An upward-looking camera in our warehouse robot reads a code under the rack through a clear panel, 135 across and 3 thick. Design what holds that panel down and covers the screw heads round it.

Heights count from the top face of the fixed bearing ring on which the panel lies. That ring has a 130 bore. On a 160 circle it has four M4 threads, at 45 degrees to the axes, and eight sunk M8 heads of 13 mm. A load plate turns round the same axis: it starts 5 above the face, has an opening of 188, and carries the rack 18 above the face. Nothing of yours or its screws may reach the rack. The camera wants at least 100 mm of free view, without glare from its own lamp. There is dust and some knocking, but no load. 300 a year.

A flat ring does both jobs. Its outside is 184, so the load plate's 188 opening turns round it with 2 mm free, and the ring's bore of 116 laps over the panel by 9.5. Between the two it covers all eight M8 heads.

It is 7 high. A button head adds 2.2, which leaves almost 9 under the rack. A recess of 135.6 x 3.6 in the underside takes the panel, with a ring of foam above it. The bore opens at 45 degrees to 122 at the top, so the edge cuts off less of the view.

I turn it from aluminium tube, which wastes less than a solid bar with a hole this size, and drill the four 4.5 mm holes afterwards. Black anodising keeps the lamp's glare down.

The recess is 0.6 deeper than the panel is thick, because extruded acrylic varies by about 5%, here 0.15 either way. In a recess of just 3, sheet at the thin end of its tolerance has 0.15 of play and can rattle; sheet at the thick end keeps the ring 0.15 off the bearing's face, and the screws then strain the panel's rim. So a ring of soft closed-cell foam lies in the recess above the panel, 135 outside, 125 inside and 1 thick. The foam is squeezed to between 0.45 and 0.75, whatever the sheet, and holds the panel down. It is black, as the camera's lamp reaches its inner edge through the panel.

CAD program (build123d, mm):

```python
"""Centre ring. Holds the camera's window down on the inner ring."""

import math
from build123d import *

CLEAR = {3: 3.4, 4: 4.5, 5: 5.5, 6: 6.6, 8: 9, 10: 11}
CENTRE_D, CENTRE_BORE, CENTRE_H, WINDOW_D, WINDOW_T = 184, 116, 7, 135, 3
FOAM_ROOM = 0.6  # over the window, for a foam ring 135 x 125 that is 1 thick when free
RING_PCD = 160


def polar(radius, angle):
    return radius * math.cos(math.radians(angle)), radius * math.sin(math.radians(angle))


def circle_of(diameter, count, start=0):
    return [polar(diameter / 2, start + k * 360 / count) for k in range(count)]


def bores(groups, depth=None):
    """Holes along z: pairs of places and a diameter."""
    tools = [Pos(p) * Cylinder(d / 2, 2 * (depth or 500), mode=Mode.PRIVATE) for places, d in groups for p in places]
    return Compound(tools)


def turned(profile):
    """A body of revolution about z, from points of diameter and height."""
    with BuildPart() as part:
        with BuildSketch(Plane.XZ):
            Polygon(*[(d / 2, z) for d, z in profile], align=None)
        revolve(axis=Axis.Z)
    return part.part


CENTRE_SCREWS = circle_of(RING_PCD, 4, 45)
CENTRE_EDGE = [(CENTRE_D - 2, CENTRE_H), (CENTRE_D, CENTRE_H - 1)]
CENTRE_MOUTH = [(CENTRE_BORE + 6, CENTRE_H), (CENTRE_BORE, CENTRE_H - 3)]
CENTRE_SEAT = [(WINDOW_D + 0.6, 0), (WINDOW_D + 0.6, WINDOW_T + FOAM_ROOM), (CENTRE_BORE, WINDOW_T + FOAM_ROOM)]

with BuildPart() as ring:
    add(turned([(CENTRE_D, 0), *CENTRE_EDGE[::-1], *CENTRE_MOUTH, *CENTRE_SEAT[::-1]]))
    add(bores([(CENTRE_SCREWS, CLEAR[4])]), mode=Mode.SUBTRACT)

result = ring.part
```
